40,000 a year of a plain bearing, please, for the ends of a scrubbing brush that runs under water at about 110 rpm.

Datum is the inner face of the bearing's housing, and the bearing goes in from the brush side. The housing bore is 25.0 mm at that face and narrows by 0.6 degrees a side over a depth of 20 mm. The brush's journal is 20.0 mm at its root and narrows to 19.6 mm, 22 mm further into the housing. The brush's flat flange turns 2.5 mm in front of the datum, inside a recess 44 mm across, and its side thrust has to be taken too. A jammed brush loads the bearing with 150 N. Nobody will grease it, and there will be sand in the water. It is pushed home by hand at assembly.

With water as the only lubricant I choose acetal, which runs well wet and hardly swells. The jam load is 150 N / (20 × 14.5 mm) = 0.5 MPa, and the sliding speed is 0.12 m/s, so a plain bush is ample.

The seat is 25.07 mm across at the flange and narrows by 0.6 degrees a side, like the housing. It slides in freely and grips by 0.07 mm only over the last 3 mm, but then along its whole length. In a plastic housing with a wall like its own, about 2.5 mm, that gives some 0.7 MPa on 1100 mm², and at a friction of 0.2 a push of about 150 N. That is too much for a thumb; press it in with the heel of the hand on a flat pad, until the flange lies on the housing, as a bush that stands out by more than 0.3 mm rubs on the brush. The bore goes from 20.3 to about 19.95 mm and follows the journal's taper, so the play is about 0.3 mm all along. That lets fine sand through where a close fit would jam.

A flange 30 mm across and 2.2 mm thick takes the side thrust and leaves 0.3 mm to the brush. Bevels at both ends lead bush and journal in. Both tapers are also the draft that a plain two-part mould needs.

The part in CadQuery (millimetres):

```python
"""Brush bush. ."""

import math
import cadquery as cq

DEEP_DRAFT = 0.6
BRUSH_JOURNAL = 20
BRUSH_BUSH_D = 25

inner, outer = BRUSH_JOURNAL / 2 + 0.15, BRUSH_BUSH_D / 2 + 0.035
lean = 14 * math.tan(math.radians(DEEP_DRAFT))

bush = (
    cq.Workplane("XZ")
    .polyline([
        (inner + 0.5, -2.2),
        (15, -2.2),
        (15, 0),
        (outer, 0),
        (outer - lean, 14),
        (outer - 0.6, 14.5),
        (inner - lean - 0.03, 14.5),
        (inner, -1.6),
    ])
    .close()
    .revolve(360, (0, 0, 0), (0, 1, 0))
)

result = bush
```
